Two equal servos, crossed at right angles, must become one rigid block: a robot's hip, shoulder or ankle.

Datum: midway between the two cases, on the line through their centres; z along that line.
- Cases: 39 x 19 x 36 mm, without ears; the long edges of their bottoms are rounded to 2 mm. Their facing sides are 2.5 mm apart.
- The upper servo's bottom faces +x and the lower one's +y, each 18 mm from the line. The upper case's long side runs along y, the lower one's along x.
- In each bottom: four 2 mm screws on 33 x 12 mm, and an M3 hinge screw on the output's axis, 10 mm from the case's middle. Which end the output is at varies from joint to joint.
- A bracket's cheek can sweep past either bottom, 4.5 mm away.
- Each servo stalls at 0.85 N m.
- 1,500 a year.

The only fixings are in the case bottoms, and these face two ways. A plate between the cases with one flange up and one down reaches both, so a single piece of folded sheet is enough.

Of the 2.5 mm between the cases, 2 mm is metal and 0.25 mm on each side takes up the fold's scatter. I use the full 2 mm because each servo's torque twists the plate at its own 22 mm neck, with 850 / (22 x 2² / 3) = 29 MPa, and bends it at the other servo's neck, with 850 / (22 x 2² / 6) = 58 MPa, still low for 5052-H32. Sheet of 1.5 mm would bear it too, but twist 2.4 times as far and make the joint soft.

Each flange has the four case holes and a hinge hole at both ends, so the servo fits either way round. Flange and flat screw heads together take 2.6 of the 4.5 mm before the moving cheek.

The plate's unused corner is cut off at a slant, and each flange has a window; both save mass.

CAD program (FreeCAD, mm):

```python
"""Left holder. Lies between two crossed servos; the upper one's bottom faces +x, the lower one's +y"""

import math
import FreeCAD as App
import Part
from FreeCAD import Vector

HEAVY = 2.0  # this part's sheet: each servo's stall torque crosses both folds
CASE_CLEAR, PIVOT_CLEAR = 2.4, 3.4  # for the five screws that go into one servo's bottom
SERVO_L, SERVO_W, SERVO_H = 39, 19, 36
SERVO_MID = 10  # from the output's axis to the middle of the case
BOTTOM = -SERVO_H / 2
CASE_SCREWS = (33, 12)
HOLDER_GAP = 0.25  # between a servo's side and its holder: the fold's scatter
HOLDER_NECK = 22
HOLDER_CUT = 12
FLANGE_W = 17
FLANGE_WINDOW = (11, 9)


def outline(corners):
    """A face through corners (x, y) or (x, y, radius), listed anticlockwise."""
    at, turns = [Vector(c[0], c[1], 0) for c in corners], []
    for k, corner in enumerate(corners):
        here, radius = at[k], corner[2] if len(corner) > 2 else 0
        if not radius:
            turns.append((here,))
            continue
        back = (at[k - 1] - here).normalize()
        on = (at[(k + 1) % len(at)] - here).normalize()
        half = back.getAngle(on) / 2
        reach = radius / math.tan(half)
        middle = here + (back + on).normalize() * (radius * (1 / math.sin(half) - 1))
        turns.append((here + back * reach, middle, here + on * reach))
    edges = []
    for last, turn in zip([turns[-1], *turns], turns):
        edges.append(Part.LineSegment(last[-1], turn[0]).toShape())
        if len(turn) > 1:
            edges.append(Part.Arc(*turn).toShape())
    return Part.Face(Part.Wire(edges))


def mirrored(corners):
    """The corners of a right half, followed by those of the left."""
    return [*corners, *[(-c[0], *c[1:]) for c in reversed(corners) if c[0]]]


def panel(corners, windows=(), holes=()):
    """One flat of a sheet piece: its outline less windows (lists of corners) and holes (x, y, diameter)."""
    up = Vector(0, 0, HEAVY)
    cuts = [outline(window).extrude(up) for window in windows]
    cuts += [Part.makeCylinder(d / 2, HEAVY, Vector(x, y, 0)) for x, y, d in holes]
    return outline(corners).extrude(up).cut(cuts)


def oblong(x, y, wide, high, radius=0):
    return [(x + i * wide / 2, y + j * high / 2, radius) for i, j in ((-1, -1), (1, -1), (1, 1), (-1, 1))]


def four(wide, high):
    return [(i * wide / 2, j * high / 2) for i in (-1, 1) for j in (-1, 1)]


def servo_flange(gap):
    """The flat that takes a servo's bottom, either way round: four case screws and the pivot. Its corners reach down beside the fold."""
    middle = SERVO_W / 2 + gap - HEAVY
    low, high = middle - FLANGE_W / 2, middle + FLANGE_W / 2
    holes = [*[(x, middle + y, CASE_CLEAR) for x, y in four(*CASE_SCREWS)], (-SERVO_MID, middle, PIVOT_CLEAR), (SERVO_MID, middle, PIVOT_CLEAR)]
    rim = mirrored([(HOLDER_NECK / 2, 0), (HOLDER_NECK / 2 + HEAVY, 0, 1), (CASE_SCREWS[0] / 2 - 1.5, low, 1), (SERVO_L / 2, low, 2.5), (SERVO_L / 2, high, 2.5)])
    return panel(rim, [oblong(0, middle + 1.5, *FLANGE_WINDOW, 2.5)], holes)


half, edge = HOLDER_NECK / 2, -BOTTOM - HEAVY
plate = outline([(-half, HOLDER_CUT - half, 3), (HOLDER_CUT - half, -half, 3), (edge, -half), (edge, half), (half, half, 3), (half, edge), (-half, edge)])
plate.translate(Vector(0, 0, -HEAVY / 2))
plate = plate.extrude(Vector(0, 0, HEAVY))

# the fold at +x turns up, with an inner radius of one thickness
hinge = Vector(edge, 0, 1.5 * HEAVY)
strip = Part.Face(Part.makePolygon([Vector(edge, y, z) for y, z in (
    (-half, -HEAVY / 2), (half, -HEAVY / 2), (half, HEAVY / 2), (-half, HEAVY / 2), (-half, -HEAVY / 2))]))
fold = strip.revolve(hinge, Vector(0, -1, 0), 90)

# the flange stands on the fold's far edge, its outer face away from the plate
upright = App.Rotation(Vector(0, -1, 0), Vector(0, 0, 1), Vector(-1, 0, 0), "ZXY")
stand = App.Placement(hinge + Vector(2 * HEAVY, 0, 0), upright)
flange = servo_flange(HOLDER_GAP).transformed(stand.toMatrix())

# half a turn about the plate's diagonal gives the fold at +y, which turns down
sides = [fold, flange]
sides += [side.rotated(Vector(0, 0, 0), Vector(1, 1, 0), 180) for side in sides]

result = plate.multiFuse(sides).removeSplitter()
Part.show(result)
```
